Needed at 12,000 a year, this plug shuts the rear end of a pneumatic bore and is also the hard stop for the return stroke. Take its outer face, which rests on an internal retaining ring, as the datum. The seat is 9 mm across and 4.5 mm deep, and beyond it the bore is 8.5 mm. A soft bumper 6.8 mm across on the piston must meet the plug 6.9 mm in. Air enters through a 2 mm side hole centred 7.5 mm in, and must not be choked. The retaining ring needs a little end play to snap into its groove. A 7 x 1 mm O-ring is to be used. The plug sees 1.2 MPa at proof and half of a 0.025 J blow at each return.

The plug has no moving seal and no hole, so it is a simple turned piece in C360 brass, which needs no coating.

Its flange is 8.95 mm across and 4.25 mm long, which leaves 0.25 mm of end play for the retaining ring. Pressure and the piston's blow both push outward, so in work the plug always rests on the ring. At proof pressure that is 63.6 mm² × 1.2 MPa = 76 N.

A nose carries the stop face to 6.9 mm. It reaches 0.4 mm past the edge of the air hole, so I make it 7.8 mm across. In the 8.5 mm bore this leaves a gap of 0.35 mm all round for the air. The O-ring groove has a 7.4 mm floor and is 1.4 mm wide, which squeezes the 1 mm cord by a fifth.

The part in CadQuery (millimetres):

```python
"""Back cover."""

import cadquery as cq

EDGE = 0.3  # broken edges and lead-ins
FINE_EDGE = 0.2
FIT = 0.05  # play of a turned or ground piece in a reamed or bored hole, taken off the shaft
BODY_LENGTH = 45.5
SEAT_D = 9  # cover seats
REAR_SEAT_DEPTH = 6.5
RING_LAND = 1.2
RING_THICK = 0.8
PLATE_GAP = 1.5
JOINT_FLANGE = 1
ROD_LENGTH = 27.5
HOLDER_FLANGE = 1
MAGNET_THICK = 2
MAGNET_PLAY = 0.1
PISTON_LENGTH = 3.5
BUMPER_THICK = 3
NOSE_D = 7.8  # of the covers, inside the bore
COVER_PLAY, FLANGE_EDGE = 0.25, 0.1  # end play that lets the retaining ring snap in, and the chamfer that clears the seat's corner
ORING_GROOVE_D = 7.4
ORING_GROOVE_WIDTH = 1.4
ORING_LAND = 1.5
HOLDER_HUB = MAGNET_THICK + MAGNET_PLAY
COVER_Z = RING_LAND + RING_THICK  # from the body's ends to the covers
ROD_Z = JOINT_FLANGE - PLATE_GAP  # this and the next three: retracted, from the body's front face
HOLDER_Z = ROD_Z + ROD_LENGTH
PISTON_Z = HOLDER_Z + HOLDER_FLANGE + HOLDER_HUB
STUD_Z = PISTON_Z + PISTON_LENGTH
BACK_COVER_LENGTH = BODY_LENGTH - COVER_Z - STUD_Z - BUMPER_THICK
BACK_FLANGE = REAR_SEAT_DEPTH - COVER_Z - COVER_PLAY
BACK_ORING_Z = BACK_FLANGE - ORING_LAND - ORING_GROOVE_WIDTH / 2


def ring(outer, inner, width):
    """A plain ring about z, centred on the origin: the room of a groove."""
    return cq.Workplane("XY").circle(outer / 2).circle(inner / 2).extrude(width / 2, both=True)


flange = BACK_FLANGE
length = BACK_COVER_LENGTH
oring_z = BACK_ORING_Z

nose = cq.Workplane("XY").circle(NOSE_D / 2).extrude(length).faces(">Z").edges().chamfer(EDGE)

cover = (
    cq.Workplane("XY")
    .circle((SEAT_D - FIT) / 2)
    .extrude(flange)
    .faces(">Z")
    .edges()
    .chamfer(FLANGE_EDGE)
    .faces("<Z")
    .edges()
    .chamfer(FINE_EDGE)
    .union(nose)
    .cut(ring(SEAT_D, ORING_GROOVE_D, ORING_GROOVE_WIDTH).translate((0, 0, oring_z)))
)

result = cover
```
